Operators change the plasma torch on a robot often, and the new one must sit exactly where the old one did.

- Torch: barrel 44 mm across. Its head, 47 across, has a shoulder that sets the depth. Between holder and tip the barrel carries the sensor's collar, 64 across, held by an M6 set screw.
- The holder is screwed to a flat steel bracket, 6 mm thick, with four M6 × 16 screws: ±24 across the torch and ±12 along it.
- The torch axis runs parallel to the bracket, 28.5 mm from its face.
- Torch and sensor, with its mounting, weigh about 2.4 kg and move with a robot wrist, so weight counts.
- It must release with one hand tool, from the side.
- Spatter and heat from the cut; 12 a year.

A slit collar grips the barrel all round and doesn't mark it, as a set screw would. This one is a block of 6061-T6, 64 × 70 × 44 high, milled from bar and anodised. At 12 a year no tool pays.

The bore is 44.04, so the torch slides in by hand until its 47 mm shoulder meets the end face. That face fixes the tip's height.

A 4 mm slit runs from the bore to the front. Two M6 screws cross it 31.5 mm from the torch axis, clear of the barrel. They pass freely through one half and thread into the other, so one key opens the clamp from the side.

That alone doesn't free the torch. It draws out head first, and the sensor's collar can't pass the bore; the collar's set screw takes a 3 mm key, the clamp's screws a 5 mm one. With that set screw, a change needs two tools. The collar's designer is therefore asked to replace it with an M6 × 12 cap screw with a brass tip, in the same thread. The collar's wall is 10 mm thick, so the tip grips the barrel with the head still 2 mm clear of the collar. The 5 mm key then loosens both, and the screw raises no burr on the barrel, which must draw back through the bore with only 0.04 mm of play.

Only 6.5 mm of metal lies between bore and bracket. The four mounting threads therefore sit 24 mm off centre, beside the bore, where they can be 13 deep.

The part in CadQuery (millimetres):

```python
"""Torch clamp."""

import cadquery as cq

PITCH = {3: 0.5, 4: 0.7, 5: 0.8, 6: 1, 8: 1.25, 10: 1.5, 12: 1.75, 16: 2}
CLEAR = {3: 3.4, 4: 4.5, 5: 5.5, 6: 6.6, 8: 9, 10: 11, 12: 13.5, 16: 17.5}
LEAD_IN = 0.5
PLAY = 0.04
TORCH_D = 44
TORCH_CLAMP = (64, 44, 70)
TORCH_CLAMP_SCREWS = [(x, y) for x in (-24, 24) for y in (-12, 12)]
CLAMP_BORE_AT, CLAMP_SLIT, PINCH_AT, PINCH_SCREWS = 28.5, 4, 60, [(0, -11), (0, 11)]


def holes(face, spots, d, depth):
    """Cutters that run from the face along its normal."""
    return face.pushPoints(spots).circle(d / 2).extrude(depth)


def tapped(face, spots, m, depth):
    """Blind threads, drilled three pitches deeper."""
    pitch = PITCH[m]
    thread = holes(face, spots, m, depth)
    return thread.union(holes(face, spots, m - pitch, depth + 3 * pitch))


def make_torch_clamp():
    """A slit collar on the torch's axis; two screws draw it shut."""
    w, h, deep = TORCH_CLAMP
    side = cq.Workplane("XZ", origin=(PINCH_AT - CLAMP_BORE_AT, w / 2, 0))
    back = cq.Workplane("YZ", origin=(-CLAMP_BORE_AT, 0, 0))
    slit = cq.Workplane("XY").box(deep, CLAMP_SLIT, h, centered=(False, True, True))
    return (
        cq.Workplane("XY")
        .box(deep, w, h)
        .translate((deep / 2 - CLAMP_BORE_AT, 0, 0))
        .faces(">Z")
        .workplane(origin=(0, 0, 0))
        .hole(TORCH_D + PLAY)
        .faces(">Z")
        .edges("%CIRCLE")
        .chamfer(LEAD_IN)
        .edges("|Z and >X")
        .fillet(3)
        .cut(slit)
        .cut(holes(side, PINCH_SCREWS, 6, w))
        .cut(holes(side, PINCH_SCREWS, CLEAR[6], w / 2))
        .cut(tapped(back, TORCH_CLAMP_SCREWS, 6, 13))
    )


result = make_torch_clamp()
```
